This part lines a drone's parachute bay and keeps the packed canopy off the fuel tank. Datum: front edge of the bay, centreline, and the top of the harness cleats. The drone lies on its back, so left is as seen looking aft.

- The skin opening is 376.2 x 140.2 mm, with 6 mm front and 30 mm rear corners. The skin is 42 mm up on the centreline and curves down to 36 mm at the opening's sides; the tank's top is 17 mm down.
- Two frames, notched 140.2 mm wide down to the datum, stand at 142 and 334 mm.
- Harness eyes, 12 x 44 mm and 20 mm high, stand on the cleats at 11 mm, 30 mm to each side, and at 356 mm on the centreline. Cords of 4 mm pass round the front pair.
- The door's two tongues, 18 x 3 mm, enter the front wall 17 mm to each side, undersides 30 mm up.
- A 6 mm plunger rises at 353 mm, 42 mm left.
- A 3 mm latch lever crosses the rear edge 48 to 51 mm left, above 30 mm.
- Three M3 screws ahead of the front wall, 32 mm up, at 0 and 34 mm to each side, need a key.

The pack presses with 110 N at launch. We need 60 a year.

The tray carries the pack and holds the front of the door; the risers pull on eyes that pass through it. What shapes it is the number of openings. Sintered PA12 makes them all in one piece without a tool, and 60 a year would not repay one. But sintering holds 376 mm only to about 1.1 mm either way, so a tray of that length could come out 0.9 mm too long for the skin opening. The tray is therefore 0.5 mm smaller all round, 375 x 139 mm, and even the largest goes into the opening and the frames' notches unsanded, with 0.1 mm to spare in length. The shortest leaves 1.2 mm at each end, so the tray is bonded in with epoxy thickened with silica, which fills the gap.

The floor is 2 mm thick. The walls are 1.5 mm, because the 0.5 mm comes off their outside and leaves the door its room. That is enough: the pack's 110 N, spread over the 136 x 40 mm of the rear wall, bends it between floor and skin with about 11 MPa, and sintered PA12 bears some 45 MPa. The floor lies on the datum and the walls end flush with the skin, so the tray is 40 mm deep inside on the centreline and 34 mm at the side walls.

The floor clears each harness eye by 0.5 mm all round, and an 8 mm hole passes the plunger. But the front and rear eyes stand 345 mm apart, over which sintering can be 1.0 mm out, so the eyes must be tried in place before the tray is bonded in, and their openings filed where they touch. In the front wall, two upright slots of 12 x 20 mm let the cords round their eyes. The tongue slots are 21 mm wide and flare towards the inside, which guides the door in. Three 6.5 mm holes admit the key.

A 7 mm slot in the top of the rear wall passes the latch lever. The floor also has a 4 mm plinth with sloping sides.

The part in build123d (millimetres):

```python
"""Bay tray. The brief's datum lies at x = -110, y = 0, z = 288; x runs aft, y to the left and z up."""

import math
from bisect import bisect
from functools import cache
from build123d import *

PLY = 6  # plate for the frames and the firewall
CUT = Mode.SUBTRACT
COMMON = Mode.INTERSECT
PARTING = 234  # seam between the shell halves
LEAN = 0.03  # draft on each side of the seam
HULL = [  # x, half width, bottom, top, widest line, fullness above and below it
    (-616, 9, 255, 275, 265, 2, 2),
    (-602, 25, 241, 297, 261, 2, 2),
    (-570, 49, 219, 320, 248, 2.4, 2),
    (-530, 71, 194, 335, PARTING, 3.1, 2),
    (-420, 105, 148, 345, PARTING, 4.4, 2.2),
    (-330, 114, 135, 346, PARTING, 5, 2.5),
    (-265, 114, 137, 345, PARTING, 4.7, 2.8),
    (-205, 112, 145, 338, PARTING, 3.9, 3.5),
    (-155, 110, 152, 330, PARTING, 3.6, 4.6),
    (290, 110, 152, 330, PARTING, 3.6, 4.6),
    (450, 105, 152, 330, PARTING, 3.4, 4.6),
    (560, 100, 148, 326, PARTING, 3.2, 4.6),
    (665, 94, 145, 319, PARTING, 3, 4.8),
    (830, 85, 147, 302, PARTING, 2.7, 4.8),
]
CAP_SEAM = -514  # the nose is too pointed to form, so its cap is a piece of its own
NOSE_SEAM = -135
RING_BEHIND = 14
FRONT_FRAME_X, WING_FRAME_X, BAY_FRAME_X = NOSE_SEAM + RING_BEHIND, 32, 224
CLEAT = (24, 110, 14)
CLEAT_HOLE_X = 16
EYE = (12, 44, 20)
EYE_PITCH = 30
WING_CLEAT_Z = 165
BAY_FRONT, BAY_REAR, BAY_WIDTH, BAY_CORNERS = -110, 266, 140, (6, 30)
BAY_FLOOR, BAY_WALL = 288, 2
BAY_FIT = 0.5  # off the outside of the walls, as sintering can make the tray 0.3% too long
BAY_PLINTH_X, BAY_PLINTH = 192, (74, 84, 4)
HARNESS_CLEAT_Z = BAY_FLOOR - CLEAT[2] / 2
DOOR_TONGUE = (5.5, 18, 3)
TONGUE_Y = 17
TONGUE_Z = 318
RISER_WAY = (20, 12)
EJECTOR_AT = (13, 42)
EJECTOR_PIN = (6, 70)
LATCH_X = 290
LATCH_Y = 48
LATCH_THICK = 3
LATCH_SLOT = 7
LIFT_X = -225
LIFT_BOTTOM = 157
LIFT_TOP = 323
LIFT_PLATE = 6
LIFT_SCREW_YS = (-34, 0, 34)


def blend(rows, x):
    """The row at x, on smooth curves that pass through the given rows and never overshoot them."""
    k = min(max(bisect([row[0] for row in rows], x) - 1, 0), len(rows) - 2)
    step = rows[k + 1][0] - rows[k][0]
    t = (x - rows[k][0]) / step

    def rate(j, i):
        j = min(max(j, 0), len(rows) - 2)
        return (rows[j + 1][i] - rows[j][i]) / (rows[j + 1][0] - rows[j][0])

    def slope(j, i):
        before, after = rate(j - 1, i), rate(j, i)
        return step * 2 * before * after / (before + after) if before * after > 0 else 0

    return [(1 + 2 * t) * (1 - t) ** 2 * rows[k][i] + t * (1 - t) ** 2 * slope(k, i)
            + t * t * (3 - 2 * t) * rows[k + 1][i] + t * t * (t - 1) * slope(k + 1, i) for i in range(1, len(rows[0]))]


def steps(start, end, count):
    return [start + (end - start) * k / count for k in range(count + 1)]


def polar(radius, angle):
    return Vector(radius * math.cos(math.radians(angle)), radius * math.sin(math.radians(angle)))


@cache
def hull_row(x, inset):
    width, bottom, top, mid, above, below = blend(HULL, x)
    depth = [inset * math.hypot(1, b - a) for a, b in zip(blend(HULL, x - 0.5), blend(HULL, x + 0.5))]
    return width - depth[0], bottom + depth[1], top - depth[2], mid, above, below


def oval(angle, fullness):
    way = polar(1, angle)
    return way * (abs(way.X) ** fullness + abs(way.Y) ** fullness) ** (-1 / fullness)


def hull_point(x, angle, inset=0, relief=0):
    width, bottom, top, mid, above, below = hull_row(x, inset + relief * polar(1, 2 * angle).X ** 2)
    high, point = (top - mid, oval(angle, above)) if 0 <= angle <= 180 else (mid - bottom, oval(angle, below))
    return Vector(x, (width - LEAN * abs(high * point.Y)) * point.X, mid + high * point.Y)


def hull_arch(x, half, inset, relief):
    """The upper (1) or lower (-1) half of a section."""
    points = [hull_point(x, half * angle, inset, relief) for angle in steps(0, 180, 20)]
    pace = abs(points[1].Z - points[0].Z)
    return Edge.make_spline(points, [Vector(0, -LEAN, half) * pace, Vector(0, -LEAN, -half) * pace], parameters=list(range(21)), scale=False)


def hull_section(x, inset=0, half=0, past=0, relief=0):
    if not half:
        return Wire([hull_arch(x, 1, inset, relief), hull_arch(x, -1, inset, relief)])
    arch = hull_arch(x, half, inset, relief)
    skirt = [arch @ 1 + Vector(0, -LEAN, -half) * past, arch @ 0 + Vector(0, LEAN, -half) * past] if past else []
    return Wire([arch, *Wire.make_polygon([arch @ 1, *skirt, arch @ 0], close=False).edges()])


@cache
def hull(start, end, inset=0, half=0, past=0, relief=0):
    """The fuselage between two stations, less the inset all round; a half reaches past the seam."""
    if start < CAP_SEAM - 40:
        stations = [start + (end - start) * t ** 1.7 for t in steps(0, 1, 12)]
    elif hull_row(start, 0) == hull_row(end, 0):
        stations = [start, end]
    else:
        stations = steps(start, end, max(round((end - start) / (11 if end < 0 else 22)), 3))
    return Solid.make_loft([hull_section(x, inset, half, past, relief) for x in stations])


def peg(places, diameter, low, high, mode=CUT):
    """A hole or a boss along z of each place, in the part that is being built."""
    with Locations(*[place * Pos(0, 0, (low + high) / 2) for place in places]):
        Cylinder(diameter / 2, high - low, mode=mode)


FLIP = Rot(180, 0, 0)
ALONG_X = Rot(0, 90, 0)
CLEATS = [Pos(WING_FRAME_X + PLY, 0, WING_CLEAT_Z), Pos(BAY_FRAME_X, 0, WING_CLEAT_Z) * Rot(0, 0, 180),
          Pos(FRONT_FRAME_X + PLY, 0, HARNESS_CLEAT_Z), Pos(BAY_FRAME_X + PLY, 0, HARNESS_CLEAT_Z)]
HARNESS_EYES = [CLEATS[k] * Pos(CLEAT_HOLE_X, y, CLEAT[2] / 2) for k, y in ((2, -EYE_PITCH), (2, EYE_PITCH), (3, 0))]
EJECTOR = CLEATS[3] * Pos(*EJECTOR_AT, -CLEAT[2] / 2)
LIFT_BRACKETS = [Pos(LIFT_X, 0, LIFT_BOTTOM + LIFT_PLATE) * FLIP, Pos(LIFT_X, 0, LIFT_TOP - LIFT_PLATE)]
LIFT_SCREWS = [bracket * Pos(FRONT_FRAME_X + PLY - LIFT_X, y, LIFT_PLATE / 2) * ALONG_X for bracket in LIFT_BRACKETS for y in LIFT_SCREW_YS]


def bay_outline(more=0):
    with BuildSketch() as sketch:
        with Locations(((BAY_FRONT + BAY_REAR) / 2, 0)):
            Rectangle(BAY_REAR - BAY_FRONT + 2 * more, BAY_WIDTH + 2 * more)
        for end, radius in zip((0, -1), BAY_CORNERS):
            fillet(sketch.vertices().group_by(Axis.X)[end], radius + more)
    return sketch.sketch


def latch_slot():
    with BuildSketch() as sketch:
        with Locations((LATCH_X - 26, LATCH_Y + LATCH_THICK / 2)):
            Rectangle(52, LATCH_SLOT)
    return sketch.sketch


def raised(sketch, low=PARTING - 5, high=400):
    """An outline seen from above, as an upright prism."""
    return Solid.extrude(sketch.face().moved(Pos(0, 0, low)), (0, 0, high - low))


def wedge(first, second):
    """A solid between two upright rectangles, each given as x, its limits in y and its limits in z."""
    return Solid.make_loft([Wire.make_polygon([(x, ys[0], zs[0]), (x, ys[1], zs[0]), (x, ys[1], zs[1]), (x, ys[0], zs[1])]) for x, ys, zs in (first, second)])


floor = BAY_FLOOR + BAY_WALL
with BuildPart() as part:
    add(raised(bay_outline(-BAY_FIT), BAY_FLOOR))
    add(hull(BAY_FRONT - 5, BAY_REAR + 5, 0, 1), mode=COMMON)
    add(raised(bay_outline(-BAY_WALL), floor), mode=CUT)
    with BuildSketch(Plane.XY.offset(floor)):
        with Locations((BAY_PLINTH_X, 0)):
            RectangleRounded(*BAY_PLINTH[:2], 6)
    extrude(amount=BAY_PLINTH[2], taper=30)
    add(raised(latch_slot(), TONGUE_Z), mode=CUT)
    half, low, high = DOOR_TONGUE[1] / 2 + 1, TONGUE_Z - 0.8, TONGUE_Z + DOOR_TONGUE[2] + 0.8
    for y in (-TONGUE_Y, TONGUE_Y):  # the slots flare below and sideways
        add(wedge(*((BAY_FRONT + flare, (y - half - flare, y + half + flare), (low - flare, high)) for flare in (0, BAY_WALL))), mode=CUT)
    peg(LIFT_SCREWS[3:], 6.5, 0, 10)  # lets a key reach the upper lift bracket's screws
    with Locations(HARNESS_EYES):
        Box(EYE[0] + 1, EYE[1] + 1, 3 * BAY_WALL, mode=CUT)
    with BuildSketch(Plane.YZ.offset(BAY_FRONT)):  # lets the front risers pass round their eyes
        with Locations([(eye.position.Y, floor + 2 + RISER_WAY[0] / 2) for eye in HARNESS_EYES[:2]]):
            SlotOverall(*RISER_WAY, rotation=90)
    extrude(amount=BAY_WALL, mode=CUT)
    peg([EJECTOR], EJECTOR_PIN[0] + 2, 0, CLEAT[2] + BAY_WALL)

result = part.part
```
